A field robot's rear axle rocks on a pin that hangs between two cross members of its frame, and we need 60 of these members a year. Each is welded between two side rails that are 90 mm high and 910 mm apart inside, flush with them above and below. At its middle, a hanger plate 10 mm thick and 180 mm wide is welded to one upright face, from 12 mm under the top down to the underside. When the wheels pull hardest, the hanger pushes up or down with 20 kN. One of the two members also carries a pair of bumper guides under it, 375 mm either side of the middle, each 40 mm wide. The frame is welded all round, powder coated and used outdoors.

The load is a bending load at mid-span. If I count the welded ends as free to turn, which is the safe side, the moment is 20 kN × 910 / 4 = 4.55 kN m.

A 50 × 90 tube with a 4 mm wall has a section modulus of about 22,800 mm³, so it sees 200 MPa. S355 carries that with room for the welds. The same tube with a 3 mm wall would reach 250 MPa, which is past the yield point of plain S235.

A closed tube also suits the hanger, which pulls about 30 mm off the member's middle plane and so twists it. The piece is sawn square to 910 mm. Welding shuts both ends, so a 6 mm hole in the underside, 200 mm from the middle, lets the hot air out.

CAD program (CadQuery, mm):

```python
"""Pivot member. The two that carry the rocking pin, and with it the moment of the rear wheels' pull."""

import cadquery as cq

RAIL_H = 90
RAIL_W = 50
RAIL_Y = 505
RAIL_IN = RAIL_Y - RAIL_W
BEAM_WALL = 4


def tube(w, h, wall, length):
    """Rectangular tube along X, about its middle."""
    outer = cq.Workplane("XY").box(length, w, h).edges("|X").fillet(2 * wall)
    inner = cq.Workplane("XY").box(length, w - 2 * wall, h - 2 * wall).edges("|X").fillet(wall)
    return outer.cut(inner)


wall = BEAM_WALL

vent = cq.Workplane("XY", origin=(200, 0, -RAIL_H / 2)).circle(6 / 2).extrude(wall)  # vent for welding

result = tube(RAIL_W, RAIL_H, wall, 2 * RAIL_IN).cut(vent)
```
